A travelling carriage stands on four box-section legs, with horizontal box beams welded square to the sides of their upper ends. The inside corners need stiffening.

- Two corners on each leg, all at 90°, so 160 pieces a year.
- The members are 100 mm wide or more with 6 mm walls. The piece stands in their middle plane.
- Starting and braking the carriage puts up to 2 kN sideways on each foot, about 450 below the corner. It reverses with every move.
- The carriage is welded and painted as a whole.

The corner sees 2 kN × 0.45 m = 0.9 kN m, back and forth with each move, so I care more about how the stiffness starts and stops than about bulk.

The piece is a 10 mm S235 plate with two sides of 70. Its free edge is hollow, with a radius of 66, which leaves 41 mm across the diagonal but only 10 at each toe. The plate thus grows stiff gradually along the leg and the beam, where a plain triangle would rise at 45° from its toes.

A laser cuts this outline as cheaply as a straight one. The inner corner stays sharp, so the weld between leg and beam has to be dressed there first. The plate also lands on the middle of a 6 mm wall, which will give a little.

CAD program (build123d, mm):

```python
"""Gusset."""

from functools import cache
from build123d import *

LEAD_IN = 0.8
SCREWS = {3: (0.5, 3.4, 5.5, 2.5), 4: (0.7, 4.5, 7, 3), 5: (0.8, 5.5, 8.5, 4), 6: (1, 6.6, 10, 5), 8: (1.25, 9, 13, 6), 10: (1.5, 11, 16, 8), 12: (1.75, 13.5, 18, 10), 14: (2, 15.5, 21, 12), 16: (2, 17.5, 24, 14), 20: (2.5, 22, 30, 17)}


def drum(plane, *profile):
    """The solid that (radius, height) points sweep about the plane's normal."""
    return plane * Solid.revolve(Face(Wire.make_polygon([(r, 0, z) for r, z in profile])), 360, Axis.Z)


def cut_profile(cut):
    r, deep = cut.d / 2, -cut.depth
    if cut.how == "faced":
        return [(0, 0), (r, 0), (r, cut.depth), (0, cut.depth)]
    if cut.how in ("seat", "reamed", "bored"):
        return [(0, 0), (r + LEAD_IN, 0), (r, -LEAD_IN), (r, deep), (0, deep)]
    if cut.how == "sunk":
        head, hole = 1.12 * cut.d, SCREWS[cut.d][1] / 2
        return [(0, 0), (head, 0), (hole, hole - head), (hole, deep), (0, deep)]
    if cut.how == "tapped":
        pitch = SCREWS[cut.d][0]
        return [(0, 0), (r, 0), (r, deep), (r - pitch / 2, deep), (r - pitch / 2, deep - 2 * pitch), (0, deep - 2 * pitch)]
    return [(0, 0), (r, 0), (r, deep), (0, deep)]


def machine(*cuts):
    """Takes the features out of the piece that is being built."""
    for cut in cuts:
        tool = drum(Plane.XY, *cut_profile(cut))
        add([cut.plane.location * Pos(*spot) * tool for spot in cut.spots], mode=Mode.SUBTRACT)


def plate(shape, thickness, *cuts):
    with BuildPart() as part:
        extrude(shape, amount=thickness)
        machine(*cuts)
    return part.part


@cache
def make_gusset():
    with BuildSketch() as shape:
        Rectangle(70, 70, align=Align.MIN)
        with Locations((76, 76)):
            Circle(66, mode=Mode.SUBTRACT)
    return plate(shape.sketch, 10)


result = make_gusset()
```
